- Couples eight optical channels at 850 nm between chips on a board and a fibre ferrule. Datum: centre of the ferrule's face, y toward the ferrule, z up.
- Fibres end on that face at z = 0, four on each side of the middle, x = 0.625 to 1.375 at 0.25 pitch.
- Ferrule: 6.4 x 2.5, located by two 0.7 steel pins at x ±2.3, each 6.0 long with 4.4 in the ferrule.
- The board's top is at z = -1.65. Lasers and photodiodes face up at y = -3.0, their surfaces 0.55 over the board; driver chips of the same height are centred at y = -5.2.
- A clip spans 16.0 from the ferrule's rear, at y = 8.0, to this part's far end, and squeezes with about 10 N.
- Room: 9.7 wide, up to z = 1.85.
- Fitted after soldering; chips run to about 85 °C. 50,000 a year.

Light has to leave the chips upward and enter the fibres lengthwise, so the part is a block with a 45 degree face over y = -3.0. I mould it in optical polycarbonate. At an index of 1.57 total reflection begins at 39.6 degrees, so an open pocket with air behind the face is enough and no coating is needed. 85 °C is well within the material's reach, and it never sees the solder oven.

Each channel has two lenslets, one over the chip and one facing the fibre, both 0.4 mm from their focus. Their radius is 0.4 x (1.57 - 1) = 0.228 mm. With 0.035 of height they are 0.243 across, which just fits the 0.25 pitch.

A cavity 0.985 deep covers the chips and leaves a rim to glue to the board. The fibre-side lenslets sit in a recess, so the ferrule seats on the face around them. The pin holes are 1.6 deep. The length of 8.0 suits the clip. One side core forms the ferrule's face, the lenslets behind it and the pin holes together, which keeps them true to each other.

CAD program (CadQuery, mm):

```python
"""QSFP lens."""

from math import copysign
import cadquery as cq

DRAFT = 0.5
FIBRE_PITCH = 0.25
LENS_BELOW, LENS_ABOVE, LENS_PART, LENS_L = 1.65, 1.5, 0.5, 8.0  # about the optical axis
DIE_H, DIE_GLUE, FOCUS, INDEX, SAG = 0.5, 0.05, 0.4, 1.57, 0.035  # dice on their carriers and fibre ends lie at the lenslets' focus
LENSLET_R, CHIP_ROOM = FOCUS * (INDEX - 1), DIE_H + DIE_GLUE + FOCUS + SAG
MIRROR_Y = -3.0
PIN_D = 0.7
PIN_IN = 1.6
Q_LENS_W = 9.0
Q_PIN_PITCH = 4.6
Q_FIBRES = [(n - 6.5) * FIBRE_PITCH for n in (1, 2, 3, 4, 9, 10, 11, 12)]


def level(z):
    """The plane at z[0] that faces z[1]."""
    way = copysign(1, z[1] - z[0])
    return cq.Plane((0, 0, z[0]), (way, 0, 0), (0, 0, way))


def block(width, y, z, r):
    """A block or pocket, full size at z[0] and drafted toward z[1]."""
    return (
        cq.Workplane(level(z))
        .center(0, sum(y) / 2)
        .rect(width, y[1] - y[0])
        .extrude(abs(z[1] - z[0]), taper=DRAFT)
        .edges("not #Z")
        .fillet(r)
    )


width = Q_LENS_W
pin_pitch = Q_PIN_PITCH
fibres = Q_FIBRES

ceiling, span = CHIP_ROOM - LENS_BELOW, 2 * max(fibres) + 0.6

lower, upper = [block(width, (-LENS_L, 1), (LENS_PART, z), r=0.4) for z in (-LENS_BELOW, LENS_ABOVE)]
beyond = cq.Workplane("XY").box(2 * width, 2, 4 * LENS_BELOW, centered=(True, False, True))

pocket = (
    block(width - 2, (1 - LENS_L, MIRROR_Y + 1), (-LENS_BELOW, ceiling), r=0.5)
    .faces(">Z")
    .edges()
    .fillet(0.3)
)

# 45 degree mirror
mirror = (
    cq.Workplane("YZ")
    .polyline([(MIRROR_Y - 0.15, -0.15), (MIRROR_Y + LENS_ABOVE, LENS_ABOVE), (MIRROR_Y - 0.5, LENS_ABOVE)])
    .close()
    .extrude(span / 2, both=True)
)

# air gap before the fibres
gap = cq.Workplane("XY", origin=(0, -FOCUS - SAG, 0)).box(span, FOCUS + SAG + 1, 0.8, centered=(True, False, True))

# lenslets
lenslet = cq.Workplane("XY").sphere(LENSLET_R).rotate((0, 0, 0), (1, 0, 0), 45).val()
lenslets = (
    cq.Workplane("XY")
    .pushPoints([at for x in fibres for at in [(x, MIRROR_Y, ceiling - SAG + LENSLET_R), (x, -FOCUS - LENSLET_R, 0)]])
    .eachpoint(lambda loc: lenslet.moved(loc))
)

pins = (
    cq.Workplane("XZ")
    .pushPoints([(-pin_pitch / 2, 0), (pin_pitch / 2, 0)])
    .circle(PIN_D / 2)
    .extrude(PIN_IN)
)

result = lower.union(upper).cut(beyond).cut(pocket).cut(mirror).cut(gap).union(lenslets).cut(pins)
```
